- Right half of an underwater vehicle's flooded nose; 20 a year, shape likely to change.
- Datum: hull axis at the nose's rear seam; x to starboard, y aft, z up.
- Meets the port half at x = 0 and a top cover 53° above horizontal.
- Rear: cap rim 194 mm, M4 at y = -10. Front: face cap's lip 201.4 mm, M4 at y = -322. Both at ±30°; the face also at the keel.
- Two keyed thruster cartridges, 86 × 44 mm: upright at x = 115, y = -139, centred on z = 0, out upward; crosswise at y = -229, z = 0, centred on x = 0, out to starboard. Each sits under a grille with two screws, 48.5 mm from its axis. Thrust 35 N, reversing.
- Sensor plate: 120 × 94 mm slot shape at y = -148, seat z = -82, screw at (37, -140).
- Skid's M6 eye at (72, -287, -86), 90 N upward.
- Bumper arm 14 × 20 mm: outer face x = 82, top z = -81, end y = -304. Two 3.5 mm screws from outboard at y = -312, z = -86 and y = -309, z = -95; one of 4.2 mm from below at x = 75, y = -323.
- M6 trim stud at (36, -50, -78).

Two tunnels at right angles, a bulge and several undercut seats would need a mould with many slides. At 20 a year, with changes expected, the shell is printed in PA12 powder and painted.

The general wall is 4 mm. The upright tunnel's own wall reaches x = 161.5, so the side swells to 163 mm there and runs back into the round nose fore and aft. The cheek's tip is rounded about centres 13 mm above and below the axis, which leaves about 1.7 mm of wall outboard at the foot of the upright bore, at z = -22. Centres at 11 mm would leave only about 0.5 mm, too thin for powder printing. The designers of the port half and the grilles are asked for the same 13 mm, so that the outsides stay alike and flush. Both cartridge bores are 86.6 mm, with a keyway and a slot for the motor's lead. The upright one drops onto a shoulder, and the bars below it are part of the shell: 1.8 mm wide at 16.5 mm pitch. The crosswise bore passes straight through, so that thruster comes out with both halves in place, once the top cover is off and its lead unplugged.

A solid block outside the round wall takes the skid's threaded insert and the bumper's arm, and spreads their loads into the wall. The 4 mm wall still carries them back to the cap: 90 N at the skid's eye, 277 mm ahead of the two M4 screws, puts about 250 N on each, or 19 MPa on the 3.3 mm of PA12 under its head, against a yield of some 45 MPa. A faceted guard stands on the outboard side of the sensor plate's seat, down to z = -115. Holes of 5 mm drain the low places.

CAD program (CadQuery, mm):

```python
"""Starboard nose shell. The lateral thruster comes out through it, from behind a screwed grille.

Here x runs to port, against the brief's datum, so the shell stands at negative x.
"""

import cadquery as cq
from math import cos, radians, sin, tan

TUBE_FROM = 30
LAND_R = 97
RIM_END = 48
RIM_SCREW_AT = 40
PLUG_R = 8
TRIM_PAD_R = 14
INSERT_L = 10
TRIM_STUD = (36, -50, -78)  # mirrored to starboard
NOSE_FROM, NOSE_TO, NOSE_R, NOSE_AFT_R, NOSE_TAPER_FROM, SHELL_WALL = -330, -0.5, 105, 102, -180, 4
NOSE_PITCH = 15  # between the sections below
CHEEK = [0, 0, 0, 2, 5, 10, 17, 25, 33, 42, 50, 55, 58, 58, 57, 54, 47, 32, 13, 3, 0, 0, 0]  # bulge beyond the round
CHEEK_TIP_R, CHEEK_TIP_Z = 17, 13  # at 11 the wall outboard of the upright bore's foot would be too thin to print
SECTION_ANGLES = (0, 4, 8, 12, 16, 21, 27, 34, 42, 50, 58, 66, 74, 82, 90)
NOSE_SCREWS = (-30, 30, 75)
COVER_ANGLE = 53
NOSE_DRAINS = [(-46, -24), (-90, -24), (-90, -216)]  # angle, y
FACE_SCREWS, FACE_SCREW_Y = (30, 90, 150, 210, 270, 330), -322
BLOCK_X, BLOCK_SIDE, BLOCK_TO, BLOCK_BOTTOM, BLOCK_TOP = 62, 88, -259, -100, -50  # skid and bumper mount
BLOCK_FACET = [(83, -322, -313), (83, -330, -329)]  # its leaning front corner, below and above: x, and y there and on the side
BLOCK_SCOOP, BLOCK_SCOOP_R, BLOCK_DRAIN = (-249, -76), 16, (-285.5, -95)  # y, z
SKID_POCKET, SKID_POCKET_AT = (60, 41, 18), (-11, -3)  # about the skid's eye; it opens squarely through the shell's wall
RELIEF_ANGLE, RELIEF_Y, RELIEF_SIZE, RELIEF_SINK = -55, -232, (96, 46), 1.2  # shallow dish behind the block
GUARD_BASE = [(30, -208), (64, -182), (64, -118), (20, -58)]  # faceted guard round the keel sensors, in plan
GUARD_TIP = [(30, -168), (53, -162), (53, -148), (20, -128)]
GUARD_BASE_Z, GUARD_TIP_Z, GUARD_BASE_R, GUARD_TIP_R = -76, -115, 55, 7
HEAD_Y = -148
HEAD_L = 120
HEAD_W = 94
HEAD_TOP = -82
HEAD_SCREW = (37, -140)
LATERAL_Y = -229
CHEEK_X = 115
CHEEK_Y = -139
TUNNEL_R, TUNNEL_WALL_R = 41, 46.5
BAR_W, BAR_PITCH, BAR_DEPTH, BAR_ANGLE = 1.8, 16.5, 9, 45
LINER_R = 43
LINER_L = 44
LINER_MID = 4
KEY_W, KEY_R, KEY_L = 14, 48.7, 18  # the key is at the outer end only of the liner, the thruster's cartridge, so it goes in one way; its lead goes down the keyway ahead of it
LATERAL_KEY = 140  # the lateral liner's key and lead point aft and up, clear of the starboard tunnel
EAR_AT, EAR_R, EAR_Z = 48.5, 6, 58  # a screwed grille's ears
PLUG_WAY_R, PLUG_WAY_Z = PLUG_R + 0.5, 38  # a motor's plug passes, and its lead slides down a slot
PLAY = 0.3  # between printed pieces
FLOOR = 3  # under a screw's head
LEAD_Z = 3
WET_CABLE = 5
SKID_WALL = 1.2
SKID_X = 99
SKID_Z = -141
SKID_FROM, SKID_LEAN, SKID_RISE, SKID_LEG = -276, 26, 80, 73
SKID_HOLE_AT = 11
BUMPER_HALF_W, BUMPER_ARM_Y, BUMPER_BAR, BUMPER_TOP = 82, -304, 14, -81
BOW_BUMPER_SCREWS = [(-312, -86), (-309, -95)]  # y, z
BOW_BUMPER_TIE_Y = -323  # a screw from below carries each arm's bending
CLEAR = {3: 3.4, 3.5: 4, 4: 4.5, 4.2: 4.7, 5: 5.5, 6: 6.6}
PILOT = {3.5: 2.7, 4.2: 3.3}
COLLAR_HEAD = {6: (13.6, 1.2)}  # ISO 7380-2


def radial(angle, y, r):
    """On the hull at that angle from port, z pointing outward and x aft."""
    out = cq.Vector(cos(radians(angle)), 0, sin(radians(angle)))
    return cq.Plane(out * r + cq.Vector(0, y, 0), (0, 1, 0), out)


def outboard(x, y=0, z=0):
    return cq.Plane((x, y, z), (0, 1, 0), (1, 0, 0))


def downward(z, x=0, y=0):
    return cq.Plane((x, y, z), (1, 0, 0), (0, 0, -1))


def screw_hole(plane, d, depth, head_d, reach=30):
    """Clearance hole under a head that seats on the plane, and the room over it."""
    seat = cq.Workplane(plane)
    return seat.circle(CLEAR[d] / 2).extrude(-depth).union(seat.circle(head_d / 2).extrude(reach))


def pilot_hole(plane, d, depth):
    return cq.Workplane(plane).workplane(offset=0.5).circle(PILOT[d] / 2).extrude(-depth - 0.5)


def grille_cells(plane, r):
    """The openings between a grille's bars."""
    cells = cq.Workplane(plane).circle(r).extrude(200)
    for turn in (BAR_ANGLE, BAR_ANGLE + 90):
        bars = (
            cq.Workplane(plane)
            .transformed(rotate=(0, 0, turn))
            .rarray(BAR_PITCH, 1, 4, 1)
            .rect(BAR_W, 3 * r)
            .extrude(200)
        )
        cells = cells.cut(bars)
    return cells


def behind_bars(plane, skin, start, r):
    """The clear bore along the plane's z from start, up to the bars that lie under the skin."""
    return (
        cq.Workplane(plane)
        .workplane(offset=start)
        .circle(r + PLAY)
        .extrude(200)
        .intersect(skin.translate(plane.zDir * -BAR_DEPTH))
    )


def trim_pad():
    """A pedestal that grows from the floor of a shell, with the hole for its stud's insert."""
    stud = cq.Workplane("XY", origin=TRIM_STUD)
    return stud.circle(TRIM_PAD_R).extrude(-50).cut(stud.circle(3.5).extrude(-INSERT_L - 2))


CHEEK_WELL = (CHEEK_X, CHEEK_Y, 0)
LATERAL_WELL = cq.Plane((0, LATERAL_Y, 0), (0, 1, 0), (-1, 0, 0))  # it opens to starboard
EARS = [(EAR_AT * cos(radians(a)), EAR_AT * sin(radians(a))) for a in (135, 225)]


def in_lateral_well(part):
    return cq.Workplane(obj=part.val().moved(cq.Location(LATERAL_WELL)))


def keyed_cylinder(play, key, start, length):
    """key: the angle by which key and lead are turned away from the ears."""
    key_r = KEY_R + play
    ridge = (
        cq.Workplane("XY", origin=(0, 0, start))
        .moveTo(-key_r / 2, 0)
        .rect(key_r, KEY_W + 2 * play)
        .extrude(length)
        .rotate((0, 0, 0), (0, 0, 1), key)
    )
    return cq.Workplane("XY", origin=(0, 0, start)).circle(LINER_R + play).extrude(length).union(ridge)


def well_wall(key=0):
    ears = cq.Workplane("XY", origin=(0, 0, EAR_Z - 16)).pushPoints(EARS).circle(EAR_R + 3).extrude(80)
    return keyed_cylinder(TUNNEL_WALL_R - LINER_R, key, -200, 400).union(ears)


def well_seat(key=0):
    """Room for liner and screwed grille, with the lead's way and the grille's screws."""
    seat = cq.Workplane("XY", origin=(0, 0, -LINER_L / 2)).circle(LINER_R + PLAY).extrude(200)
    seat = seat.union(keyed_cylinder(PLAY, key, LINER_L / 2 - KEY_L - PLAY, 150))
    ears = cq.Workplane("XY", origin=(0, 0, EAR_Z))
    seat = seat.union(ears.pushPoints(EARS).circle(EAR_R + PLAY).extrude(80))
    seat = seat.union(ears.pushPoints(EARS).circle(PILOT[3.5] / 2).extrude(-12))
    lead = LINER_MID - LEAD_Z
    side = cq.Workplane("YZ")
    way = (
        side.moveTo(0, (lead + PLUG_WAY_Z) / 2)
        .slot2D(PLUG_WAY_Z - lead + WET_CABLE + 3, WET_CABLE + 3, 90)
        .extrude(-55)
        .union(side.moveTo(0, PLUG_WAY_Z).circle(PLUG_WAY_R).extrude(-55))
        .rotate((0, 0, 0), (0, 0, 1), key)
    )
    return seat.union(way)


def cheek_share(angle):
    """How much of the bulge stands at that angle: flat flanks from the round hull to a blunt tip."""
    tip_x = NOSE_R + max(CHEEK) - CHEEK_TIP_R
    reach = lambda p: max(NOSE_R, tip_x * cos(radians(p)) + CHEEK_TIP_Z * sin(radians(p)) + CHEEK_TIP_R)
    radius = min(reach(p) / cos(radians(angle - p)) for p in range(91) if abs(angle - p) < 80)
    return (radius - NOSE_R) / max(CHEEK)


def nose_body(wall=0):
    """The port half of the nose; with a wall, the room inside it."""
    angles = [-a for a in reversed(SECTION_ANGLES[1:])] + list(SECTION_ANGLES)
    sections = []
    for k, bulge in enumerate(CHEEK):
        y = min(NOSE_FROM + k * NOSE_PITCH, NOSE_TO)
        r = NOSE_R + (NOSE_AFT_R - NOSE_R) * max(0, 1 - y / NOSE_TAPER_FROM) ** 2 - wall
        if wall:  # the room runs out at both ends, and keeps its distance on the bulge's slopes
            bulge = min(CHEEK[max(k - 1, 0)], bulge, CHEEK[min(k + 1, len(CHEEK) - 1)]) * 0.3 + bulge * 0.7
            y += (k == len(CHEEK) - 1) - (k == 0)
        points = [radial(a, y, r + bulge * cheek_share(abs(a))).origin for a in angles]
        outline = cq.Edge.makeSpline(points, [cq.Vector(1, 0, 0), cq.Vector(-1, 0, 0)], parameters=angles)
        back = [points[-1], points[0]]
        if wall:
            back[1:1] = [points[-1] - cq.Vector(5, 0, 0), points[0] - cq.Vector(5, 0, 0)]
        lines = [cq.Edge.makeLine(a, b) for a, b in zip(back, back[1:])]
        sections.append(cq.Wire.assembleEdges([outline, *lines]))
    return cq.Workplane(obj=cq.Solid.makeLoft(sections))


def head_slot(play, z, height):
    return (
        cq.Workplane("XY", origin=(0, HEAD_Y, z))
        .slot2D(HEAD_L + 2 * play, HEAD_W + 2 * play, 90)
        .extrude(height)
    )


def nose_room(lateral_wall):
    """The flooded inside of a shell, less what stands in it."""
    collar = (  # on the cap's rim
        cq.Workplane("ZX", origin=(0, TUBE_FROM - RIM_END, 0))
        .circle(NOSE_R + 5)
        .circle(LAND_R + 0.2)
        .extrude(RIM_END)
    )
    return (
        nose_body(SHELL_WALL)
        .cut(well_wall().translate(CHEEK_WELL))
        .cut(lateral_wall)
        .cut(head_slot(SHELL_WALL, HEAD_TOP + 14, -50))
        .cut(trim_pad())
        .cut(collar)
    )


def plan_face(z, points):
    """A flat outline at that height, with no corner left along a straight side."""
    wire = cq.Wire.makePolygon([cq.Vector(x, y, z) for x, y in points], close=True)
    return cq.Face.makeFromWires(wire).clean()


def skid_block():
    """Mount of skid and bumper, which stands on the outside."""
    sections = []
    for z, (x, y, side_y) in zip((BLOCK_BOTTOM, BLOCK_TOP), BLOCK_FACET):
        face = plan_face(z, [(BLOCK_X, NOSE_FROM), (x - 3, NOSE_FROM), (x, y), (BLOCK_SIDE, side_y), (BLOCK_SIDE, BLOCK_TO), (BLOCK_X, BLOCK_TO)])
        sections.append(face.outerWire())
    scoop = cq.Workplane(outboard(BLOCK_SIDE, *BLOCK_SCOOP)).circle(BLOCK_SCOOP_R).extrude(BLOCK_SIDE / 2, both=True)
    return cq.Workplane(obj=cq.Solid.makeLoft(sections, True)).cut(scoop)


def sensor_guard():
    sections = []
    for z, half, r in ((GUARD_BASE_Z, GUARD_BASE, GUARD_BASE_R), (GUARD_TIP_Z, GUARD_TIP, GUARD_TIP_R)):
        face = plan_face(z, [(0, half[0][1]), *half, (0, half[-1][1])])
        corners = cq.Workplane(obj=face).vertices(">X").vals()
        sections.append(face.fillet2D(r, corners).outerWire())
    return cq.Workplane(obj=cq.Solid.makeLoft(sections, True))


def belly_relief(skin):
    at = radial(RELIEF_ANGLE, RELIEF_Y, NOSE_R - 15)
    return cq.Workplane(at).slot2D(*RELIEF_SIZE).extrude(30).cut(skin.translate(at.zDir * -RELIEF_SINK))


def cover_sector(gap):
    """What belongs to the top cover, grown by the gap."""
    far = 2 * NOSE_R
    half_w = far / tan(radians(COVER_ANGLE))
    return (
        cq.Workplane("XZ", origin=(0, 10, -gap))
        .polyline([(0, 0), (half_w, far), (-half_w, far)])
        .close()
        .extrude(20 - NOSE_FROM)
    )


NOSE_SEATS = [radial(a, TUBE_FROM - RIM_SCREW_AT, NOSE_AFT_R - 1.5) for a in NOSE_SCREWS]
FACE_SEATS = [radial(a, FACE_SCREW_Y, NOSE_R - 1.5) for a in FACE_SCREWS]
CHEEK_MOUTH = downward(0, CHEEK_X, CHEEK_Y)


def skid_eye():
    """Middle of the bolt hole in the flattened end: x toward the tip, z toward the screw's head."""
    lean, rise = radians(SKID_LEAN), radians(SKID_RISE)
    heel = cq.Vector(SKID_X, SKID_FROM, SKID_Z)
    leg = cq.Vector(-sin(lean) * sin(rise), -cos(rise), cos(lean) * sin(rise))
    return cq.Plane(heel + leg * (SKID_LEG - SKID_HOLE_AT), leg, cq.Vector(-cos(lean), 0, -sin(lean)))


def nose_shell(lateral_wall):
    """A shell of the port hand."""
    skin = nose_body()
    shell = (
        skin.cut(belly_relief(skin))
        .union(skid_block())
        .union(sensor_guard())
        .cut(nose_room(lateral_wall))
        .cut(cover_sector(PLAY))
    )
    # Tunnels and their grilles
    shell = (
        shell.cut(behind_bars(CHEEK_MOUTH, skin, -1, TUNNEL_R))
        .cut(grille_cells(CHEEK_MOUTH, TUNNEL_R))
        .cut(well_seat().translate(CHEEK_WELL))
    )
    # Seat of the sensor head, with one lug
    lug = cq.Workplane("XY", origin=(*HEAD_SCREW, HEAD_TOP)).circle(8).extrude(15)
    shell = (
        shell.cut(head_slot(PLAY, HEAD_TOP, -50))
        .cut(head_slot(-3, HEAD_TOP, 15).cut(lug))
        .cut(pilot_hole(downward(HEAD_TOP, *HEAD_SCREW), 4.2, 15))
    )
    # Seats of bumper and skid in the block
    arm_w = BUMPER_BAR + 10
    arm = (
        cq.Workplane("XY")
        .box(arm_w, 40, 40, centered=False)
        .translate((BUMPER_HALF_W - arm_w, BUMPER_ARM_Y + PLAY - 40, BUMPER_TOP - 40))
    )
    shell = shell.cut(arm)
    for y, z in BOW_BUMPER_SCREWS:
        shell = shell.cut(screw_hole(outboard(BUMPER_HALF_W + FLOOR, y, z), 3.5, 4, 7.2))
    tie = downward(BUMPER_TOP, BUMPER_HALF_W - BUMPER_BAR / 2, BOW_BUMPER_TIE_Y)
    shell = shell.cut(pilot_hole(tie, 4.2, 16))
    eye = cq.Workplane(skid_eye()).workplane(offset=-SKID_WALL)
    pocket_l, pocket_w, pocket_h = SKID_POCKET
    shell = (
        shell.cut(eye.moveTo(*SKID_POCKET_AT).rect(pocket_l, pocket_w).extrude(pocket_h))
        .cut(eye.moveTo(-25, SKID_POCKET_AT[1]).rect(30, pocket_w).extrude(3, both=True))
        .cut(eye.moveTo(0, 0).circle(COLLAR_HEAD[6][0] / 2 + PLAY).extrude(60))
        .cut(eye.moveTo(0, 0).circle(3.5).extrude(-INSERT_L - 1))
        .cut(cq.Workplane(outboard(BLOCK_SIDE, *BLOCK_DRAIN)).circle(2).extrude(-12))
    )
    # Screws and drains
    for at in NOSE_SEATS + FACE_SEATS:
        shell = shell.cut(screw_hole(at, 4, 6, 8.6, 6))
    for a, y in NOSE_DRAINS:
        shell = shell.cut(cq.Workplane(radial(a, y, NOSE_R)).circle(2.5).extrude(10, both=True))
    return shell


port_hand = nose_shell(in_lateral_well(well_wall(LATERAL_KEY)).mirror("YZ"))
result = port_hand.mirror("YZ").cut(in_lateral_well(well_seat(LATERAL_KEY)))
```
